Each blotter needs three upright contact pins in its base, 900 a year. They carry 1.5 A into sockets in a loose lid.

Heights are from the floor of the insulating sleeve that the pin stands in; the sleeve's bore is 6.5 mm.

- Below the floor, a 4.1 mm hole leads 14 mm down through plastic. Under it come washers, two M4 nuts and a ring lug, 8.6 mm together. Only the underside is reachable for tightening.
- With the lid lowest, an insulating nose (6 mm outside, 4.3 mm bore) comes down to 3 mm. The socket's spring fingers, for a 4 mm pin, grip at 25 to 26.5 mm, and its blind end is at 41.5 mm.
- Gel stacks raise the lid by up to 5.5 mm; contact must hold.
- The nose's mouth is 5.6 mm wide and may arrive 2.2 mm off centre.

A hand may knock the tip sideways with 50 N.

The knock decides the metal. A 4 mm pin 40.5 mm tall sees 50 x 40.5 / 6.28 = 322 MPa at its foot. Free-cutting brass yields at about that; drawn phosphor bronze holds about 400 MPa. It is turned and nickel-plated.

At 40.5 mm the tip stays 1 mm short of the socket's end. The full diameter runs to 37 mm, while the raised fingers grip at 32 mm at most. The tip is a bullet of 4 mm radius with a 0.4 mm flat. It finds a 5.6 mm mouth up to 2.6 mm off centre.

A 6.4 mm collar, 1.5 mm high, rests on the sleeve's floor and clears the nose by 1.5 mm. The M4 tail is 25 mm long for 14 mm of plastic and 8.6 mm of hardware. Only its last 12 mm are threaded, and the rest stays a plain 4 mm: a thread up to the collar would leave a 3.14 mm core there, which the knock would load to 2025 / 3.04 = 666 MPa and bend. A 1 mm slot in its end lets a screwdriver hold the pin while the nuts are tightened.

CAD program (build123d, mm):

```python
"""Pin."""

from math import sqrt
from build123d import *

M4 = 4
PIN_D, PIN_H, PIN_TIP_R, PIN_TIP_D = 4, 44, 4, 0.4  # the bullet tip finds the nose's mouth even 2.2 mm off centre
PIN_TIP_L = sqrt(PIN_TIP_R ** 2 - (PIN_TIP_R - (PIN_D - PIN_TIP_D) / 2) ** 2)
PIN_COLLAR_D = 6.4
PIN_COLLAR_H = 1.5
PIN_TAIL_L = 25
PIN_SLOT_W, PIN_SLOT_H = 1, 1.2  # a screwdriver holds the pin against its nuts
SLEEVE_FLOOR = 3.5
PIN_L = PIN_H - SLEEVE_FLOOR
EDGE = 0.5
UP = (Align.CENTER, Align.CENTER, Align.MIN)
DOWN = (Align.CENTER, Align.CENTER, Align.MAX)


def rim(part, z, d):
    """The round edge of diameter d at height z."""
    return [e for e in part.edges().filter_by(GeomType.CIRCLE)
            if abs(e.arc_center.Z - z) < 0.01 and abs(2 * e.radius - d) < 0.01]


with BuildPart() as pin:
    with BuildSketch(Plane.XZ):
        with BuildLine():
            side = Polyline((PIN_TIP_D / 2, PIN_L), (0, PIN_L), (0, 0), (PIN_D / 2, 0), (PIN_D / 2, PIN_L - PIN_TIP_L))
            RadiusArc(side @ 0, side @ 1, PIN_TIP_R)
        make_face()
    revolve(axis=Axis.Z)
    Cylinder(PIN_COLLAR_D / 2, PIN_COLLAR_H, align=UP)
    Cylinder(M4 / 2, PIN_TAIL_L, align=DOWN)
    chamfer(rim(pin, -PIN_TAIL_L, M4), EDGE)
    with Locations((0, 0, -PIN_TAIL_L)):
        Box(PIN_COLLAR_D, PIN_SLOT_W, PIN_SLOT_H, align=UP, mode=Mode.SUBTRACT)

result = pin.part
```
